We need an insulating carrier for one column of four contacts in a cable connector. There are twelve in each product, so 240,000 a year. Heights are from the board (z = 0), depths from the connector's rear (y = 0).

The contacts are flat phosphor bronze, 0.2 thick and 0.4 wide, or 0.58 at the beams' roots. Their tails enter the board at y = 3.75, 6.85, 9.95 and 13.05. Their beams leave forward at y = 14.4, at z = 3.65, 5.45, 7.65 and 9.45.

Neighbouring carriers stand at 0.75 pitch. The housing's roof is nowhere below z = 10.0, with a 0.39 groove whose ceiling falls from z = 10.37 at the rear to 10.25 in front. Its front wall, at y = 14.4, has a pocket 0.39 wide, 0.84 high and 1.25 deep at z = 1.5; the two other kinds of carrier have theirs at z = 1 and 2. A clip closes the rear at y = 0.2. Its foot lies just under z = 2.5 as far as y = 1.9, slotted 0.39 wide from y = 0.9.

Pressing the tails into the board pushes the carrier up against the roof.

The contacts must keep their places while they are pressed in, so the carrier is moulded round them, in PPS with 40% glass. It is 0.74 mm thick at most, just under the pitch, which leaves 0.27 mm of plastic on each side of the metal. Holes of 0.5 mm, at most 3.5 mm apart along each contact, are left by pins that hold the metal against the melt.

Three guides 0.35 mm thick keep it on pitch, with 0.02 mm of play a side. A tongue on top follows the groove's sloping ceiling: it slides in freely, meets the ceiling only when home, and then takes the push from the tails. A key 1.2 mm long in front, centred at z = 1.5, fits only its own kind's pocket; elsewhere the wafer stands 1.2 mm proud. A fin below sits in the clip's slot.

The lower rear corner is cut away to y = 2 and z = 2.5 for the clip's foot. Tongue and key have 0.1 mm chamfers in front to lead them in.

CAD program (FreeCAD, mm):

```python
"""Plus wafer."""

from math import ceil, radians, sin, tan

import FreeCAD as App
import Part
from FreeCAD import Vector

DRAFT = 0.5
HEEL_L, HEEL_H = 2, 2.5  # the step under the rear, into which the clip hooks
NOSE_Z = 6.55
PADDLE_PITCH = 4
CONTACT_PITCH = 0.75
SEAM = 0.15
WAFER_L = 14.4
WAFER_H = 9.95
WAFER_T = 0.74
GUIDE_T = 0.35
GUIDE_H = 0.3
FIN_Y = 1
TAB_L, TAB_H, TAB_ZS = 1.2, 0.8, {"plus": 1.5, "minus": 2, "ground": 1}  # a key seats only in its own kind's pocket
FUNNEL_W = 0.1
PINCH_D, PINCH_SPAN = 0.5, 3.5  # the mould's pins hold the contacts against the melt
STRIP, CONTACT_W, CONTACT_R = 0.2, 0.4, 0.5  # contacts and clip are of spring-hard strip
ANCHOR_L = 1.1
BEAM_ROOT = (0.9, 0.58)  # from the middle of the card in the cable's plug, depth
ROWS, ROW_Y, ROW_PITCH, JOG_Z, SLANT_Z = "DCBA", 3, 3.1, 1.7, 3
CLIP_R = 0.4
PADDLE_ZS = [NOSE_Z - PADDLE_PITCH / 2, NOSE_Z + PADDLE_PITCH / 2]
STAGGER = {"plus": 1, "minus": 0, "ground": 2}


def make_slab(outline, thickness):
    """A plate with its outline given as (y, z), centred on x = 0."""
    points = [Vector(-thickness / 2, y, z) for y, z in outline]
    return Part.Face(Part.makePolygon(points + points[:1])).extrude(Vector(thickness, 0, 0))


def round_corners(points, radius):
    """A wire along the points, with an arc at each corner."""
    edges, start = [], points[0]
    for before, corner, after in zip(points, points[1:], points[2:]):
        back, ahead = (before - corner).normalize(), (after - corner).normalize()
        half = back.getAngle(ahead) / 2
        setback = radius / tan(half)
        middle = corner + (back + ahead).normalize() * (radius / sin(half) - radius)
        arc_start, arc_end = corner + back * setback, corner + ahead * setback
        edges.append(Part.LineSegment(start, arc_start).toShape())
        edges.append(Part.Arc(arc_start, middle, arc_end).toShape())
        start = arc_end
    edges.append(Part.LineSegment(start, points[-1]).toShape())
    return Part.Wire(edges)


def point_front(body):
    """Chamfer the upright edges at the front."""
    front = body.BoundBox.YMax - 1e-3
    edges = [e for e in body.Edges if e.BoundBox.YMin > front and e.BoundBox.XLength < 1e-3]
    return body.makeChamfer(FUNNEL_W, edges)


def card_side(row):
    """The height of the middle of the plug's card that a row touches, and 1 if the row lies above it, -1 below."""
    i = ROWS.index(row)
    return PADDLE_ZS[1 - i // 2], (1, -1)[i % 2]


def contact_line(row, kind):
    """A contact's centre line as (y, z), from the board to the beam's anchor. Plus and minus are equally long."""
    (card, side), first = card_side(row), ROW_Y + ROWS.index(row) * ROW_PITCH
    tail, riser, level = first + STAGGER[kind] * CONTACT_PITCH, first + CONTACT_PITCH / 2, card + side * BEAM_ROOT[0]
    slant = (level - SLANT_Z) / 2
    return [(tail, 0), (tail, JOG_Z - abs(tail - riser)), (riser, JOG_Z), (riser, level - slant), (riser + slant, level),
            (WAFER_L - ANCHOR_L, level)]


def make_contact(row, kind):
    """The part of a contact that lies within the wafer."""
    body = contact_line(row, kind)
    line = round_corners([Vector(-STRIP / 2, y, z) for y, z in body], CONTACT_R)
    strip = Part.Face(line.makeOffset2D(CONTACT_W / 2)).extrude(Vector(STRIP, 0, 0))

    start, level = body[-1]
    root = BEAM_ROOT[1] / 2
    anchor = make_slab([
        (start, level - CONTACT_W / 2),
        (start + CONTACT_W, level - root),
        (WAFER_L, level - root),
        (WAFER_L, level + root),
        (start + CONTACT_W, level + root),
        (start, level + CONTACT_W / 2),
    ], STRIP)
    return strip.fuse(anchor)


def pinch_points(row, kind):
    """Evenly spaced along a contact, between its tail and its beam."""
    line = [Vector(0, y, z) for y, z in contact_line(row, kind)]
    segments = [(start, end, start.distanceToPoint(end)) for start, end in zip(line, line[1:])]
    total = sum(length for _, _, length in segments)
    spans = ceil(total / PINCH_SPAN)
    stations = [total * i / spans for i in range(1, spans)]

    points, passed = [], 0
    for start, end, length in segments:
        points += [start + (end - start) * ((s - passed) / length) for s in stations if passed < s <= passed + length]
        passed += length
    return points


def make_wafer(kind):
    """Moulded round one column of four contacts."""
    wafer = make_slab(
        [(HEEL_L, 0), (WAFER_L, 0), (WAFER_L, WAFER_H), (STRIP, WAFER_H), (STRIP, HEEL_H), (HEEL_L, HEEL_H)], WAFER_T)
    corner = Vector(0, STRIP, HEEL_H)
    wafer = wafer.makeFillet(CLIP_R, [e for e in wafer.Edges if e.CenterOfMass.distanceToPoint(corner) < 1e-3])
    pinches = [
        Part.makeCylinder(PINCH_D / 2, WAFER_T + 2, point - Vector(WAFER_T / 2 + 1, 0, 0), Vector(1, 0, 0))
        for row in ROWS for point in pinch_points(row, kind)
    ]
    seams = []
    for x in (-WAFER_T / 2, WAFER_T / 2):
        diamond = Part.makePolygon([
            Vector(x + SEAM, STRIP, 0),
            Vector(x, STRIP + SEAM, 0),
            Vector(x - SEAM, STRIP, 0),
            Vector(x, STRIP - SEAM, 0),
            Vector(x + SEAM, STRIP, 0),
        ])
        seams.append(Part.Face(diamond).extrude(Vector(0, 0, WAFER_H)))
    wafer = wafer.cut(pinches + seams)

    # tongue and key, pointed in front
    rear, top = STRIP + CLIP_R, WAFER_H + GUIDE_H
    tongue = point_front(make_slab([
        (rear, WAFER_H), (WAFER_L, WAFER_H), (WAFER_L, top),
        (rear, top + (WAFER_L - rear) * tan(radians(DRAFT))),
    ], GUIDE_T))
    key = point_front(Part.makeBox(GUIDE_T, TAB_L, TAB_H, Vector(-GUIDE_T / 2, WAFER_L, TAB_ZS[kind] - TAB_H / 2)))
    # fin
    fin = Part.makeBox(GUIDE_T, HEEL_L - FIN_Y, GUIDE_H, Vector(-GUIDE_T / 2, FIN_Y, HEEL_H - GUIDE_H))
    wafer = wafer.fuse([tongue, key, fin])

    for row in ROWS:
        wafer = wafer.cut(make_contact(row, kind))
    return wafer.removeSplitter()


result = make_wafer("plus")
Part.show(result)
```
